A robot's debris blade is an 8 mm steel sheet, 1,744 mm wide, whose lower lip slopes forward. The lip carries the cutting strip and must not fold back when the blade hits something. Six braces behind it share this work.

Section seen from the side; x forward, z up from the blade's pivot, in mm.
- Back of the lip: from (400, −45) down to (475, −135).
- Behind the sheet runs a channel rib: back face at x = 345, underside at z = −35, top at z = 45, outer bend radius 16.
- The strip's edge reaches about 40 mm beyond the lip. With the blade lowered, 25 kN pushes on it, 27° below the blade's own rearward direction.
- M12 nuts sit on the back of the lip every 230 mm, 30 mm from its lower end. The braces stand between them.
- Stones and mud. 180 a year.

Unbraced, the lip would bend about its upper corner. The push acts with a lever of 153 mm, so 25 kN spread evenly gives 3.8 kN·m and about 206 MPa in 8 mm sheet. If a stone takes the load on a third of the width, that triples and the lip folds. It therefore needs webs that carry the load back into the channel rib.

Each web is 8 mm S355, like the lip, so neither side of the weld is much the weaker. It runs along some 90 mm of the lip and stops 15 mm short of the lower end, where soil scrapes past. Behind, it follows the channel's underside and bend and climbs its back face to z = 20. It is thus welded to two faces of the rib and cannot simply peel off the lower one.

The outline is laser cut, with the 16 mm bend radius in its inner corner so that it seats without grinding.

The part in build123d (millimetres):

```python
"""Blade gusset. The origin is the blade's pivot, x points forward and y up (the brief's z); z runs across the blade, from the middle of the plate's thickness."""

import math
from build123d import *

BLADE_T = 8
BLADE_BACK = 400
MOULDBOARD = [(475, -135), (BLADE_BACK, -45, 20), (BLADE_BACK, 140, 20), (455, 220)]
BLADE_RIB, BLADE_RIB_BEND = (-35, 45, 55, 6), 16  # bottom, top, depth, wall
GUSSET_BACK = 20
GUSSET_TOP = 20


def polar(r, angle, origin=(0, 0)):
    return (origin[0] + r * math.cos(math.radians(angle)), origin[1] + r * math.sin(math.radians(angle)))


def bearing(a, b):
    return math.degrees(math.atan2(b[1] - a[1], b[0] - a[0]))


def rounded_path(corners, closed):
    """Lines and arcs through corners (x, y) or (x, y, radius)."""
    points, runs = [Vector(c[0], c[1]) for c in corners], []
    for k, (p, corner) in enumerate(zip(points, corners)):
        if len(corner) < 3 or not corner[2] or (not closed and k in (0, len(points) - 1)):
            runs.append((p, None, p))
            continue
        back, on = (points[k - 1] - p).normalized(), (points[(k + 1) % len(points)] - p).normalized()
        half = math.radians(back.get_angle(on)) / 2
        leg, rise = corner[2] / math.tan(half), corner[2] / math.sin(half) - corner[2]
        runs.append((p + back * leg, p + (back + on).normalized() * rise, p + on * leg))
    edges = []
    for k, (start, middle, end) in enumerate(runs):
        if middle is not None:
            edges.append(Edge.make_three_point_arc(start, middle, end))
        following = runs[(k + 1) % len(runs)][0]
        if (closed or k < len(runs) - 1) and (following - end).length > 1e-6:
            edges.append(Edge.make_line(end, following))
    return Wire(edges)


def facing_up(wire):
    face = Face(wire)
    return face if face.normal_at().Z > 0 else -face


def outline(corners):
    return facing_up(rounded_path(corners, True))


EDGE_SLOPE = bearing(MOULDBOARD[0], MOULDBOARD[1])

low, back = BLADE_RIB[0], BLADE_BACK - BLADE_RIB[2]
root, tip = polar(-12, EDGE_SLOPE, MOULDBOARD[1]), polar(15, EDGE_SLOPE, MOULDBOARD[0])
with BuildPart() as gusset:
    with BuildSketch():
        add(outline([(back, GUSSET_TOP), (back, low, BLADE_RIB_BEND), (BLADE_BACK - 10, low), root, tip, polar(10, EDGE_SLOPE + 90, tip),
                     (back - GUSSET_BACK, low - GUSSET_BACK, 30), (back - GUSSET_BACK, GUSSET_TOP, 10)]))
    extrude(amount=BLADE_T / 2, both=True)

result = gusset.part
```
